- Two upright plates, 35 mm thick, stick out from the front of a vehicle and carry a tilting fork on a common pivot. This part holds them at their distance and makes them share side loads.
- Datum: the pivot's axis, and the middle between the plates.
- The plates' inner faces are 312.5 mm each side of the middle. Between 250 and 400 mm behind the pivot they offer metal from 120 mm below it to 48 mm above. The vehicle holds them from 780 mm behind the pivot on.
- Six hoses and cables, up to 12 mm thick, run fore and aft across the top of this part. A sheet cover lies 48 mm above the pivot.
- On a 10 degree side slope the loaded fork pushes sideways at the pivot with 4 kN in all.
- Outdoors, with mud and oil. 100 needed each year.

Side load bends both plates the same way, so the part between them must resist bending at its ends, not only hold a distance. A rod would not do that. A 100 × 100 × 6 mm hollow section in S355, sawn to 625 mm and welded to both plates, does.

It sits 330 mm behind the pivot. Each plate brings 2 kN × 0.33 m = 0.66 kN m from its front part, and more from the 450 mm between tie and vehicle, which the tie also keeps from turning. At most an end takes 2 kN × 0.78 m = 1.56 kN m, which on 62,300 mm³ is 25 MPa, little for S355. The closed box also takes the twist when one side of the fork is loaded more.

With its middle 40 mm below the pivot, its flat top is 10 mm above it. That leaves 38 mm under the cover for the 12 mm hoses, and the section's rounded edges don't cut them. No holes are needed, so square saw cuts finish the piece before welding and paint.

CAD program (FreeCAD, mm):

```python
"""Support tie.

The origin is the middle of one sawn end: 330 mm behind the pivot, 40 mm below it and 312.5 mm to one side of the middle.
z runs along the tie to the other plate, x to the rear and y down."""

import FreeCAD as App
import Part
from FreeCAD import Vector

TILT_Y, SUPPORT_THICK = 330, 35


def block(w, h, length, r):
    """A box centred on the z axis, from z = 0, with upright edges rounded by r."""
    box = Part.makeBox(w, h, length, Vector(-w / 2, -h / 2, 0))
    upright = [e for e in box.Edges if e.BoundBox.ZLength > length / 2]
    return box.makeFillet(r, upright)


def box_tube(w, h, wall, length):
    """A hollow section, w along x and h along y, from z = 0."""
    outside = block(w, h, length, 2 * wall)
    inside = block(w - 2 * wall, h - 2 * wall, length, wall)
    return outside.cut(inside)


tube = box_tube(100, 100, 6, 2 * TILT_Y - SUPPORT_THICK)

result = tube
Part.show(result)
```
